- Insulates the copper wires of a motor winding from the steel slot that they lie in
- Slot, measured from the motor's axis: from 31 to 44 mm radius, 2.71 mm wide at the inner end and 4.99 mm at the outer, with 0.75 mm corners
- The slot's mouth, at the inner end, is 1.8 mm wide between two tooth tips; wires are laid in through it
- The stack of sheets is 50 mm long, and its end edges are sharp
- A separate wedge closes the mouth later, inside this part
- 210 V to the steel; winding temperature up to 155 °C; varnished in place
- 288,000 needed a year

The wires need a continuous skin on three sides of the slot and an open fourth side for winding. A U of film does this. Its legs run right up under the tooth tips, so the wedge has something to lap.

PPSU film keeps its shape at 155 °C, since it softens only near 220 °C. At 0.25 mm thick it sees 210 / 0.25 = 840 V per millimetre, a small load for this plastic, and it costs the slot little room.

The liner is 56 mm long. It stands 3 mm out of the stack at each end, where the wires bend over the sharp edges. It is cut from film and folded hot over a form, so that it keeps the slot's widening shape and does not spring back while the wires go in.

CAD program (CadQuery, mm):

```python
"""Slot liner."""

import math
import cadquery as cq

SHEET = 0.5
SHEETS = 100
STACK = SHEET * SHEETS
SLOTS = 36
TOOTH = 2.7
SLOT_FROM = 31
SLOT_TO = 44
SLOT_R = 0.75
LINER_T, LINER_LENGTH = 0.25, STACK + 6  # its legs run up under the tooth tips


def slope(degrees):
    return math.tan(math.radians(degrees))


def slot_half(radius, slots=SLOTS, tooth=TOOTH):
    """Half the width of a slot between teeth with parallel flanks."""
    return radius * slope(180 / slots) - tooth / 2 / math.cos(math.pi / slots)


def on_flank(radius, inset=0, slots=SLOTS, tooth=TOOTH):
    """The point at this radius that lies so far inside a slot's flank."""
    return radius, slot_half(radius, slots, tooth + 2 * inset)


def slot_fill(length, inset=0):
    """A solid that fills the slot up to this inset, with its bottom corners rounded."""
    (x0, y0), (x1, y1) = on_flank(SLOT_FROM, inset), on_flank(SLOT_TO - inset, inset)
    return (
        cq.Workplane("XY")
        .polyline([(x0, -y0), (x1, -y1), (x1, y1), (x0, y0)])
        .close()
        .extrude(length / 2, both=True)
        .edges("|Z and >X")
        .fillet(SLOT_R - inset)
    )


length = LINER_LENGTH
outside = slot_fill(length)
inside = slot_fill(length, LINER_T)

result = outside.cut(inside)
```
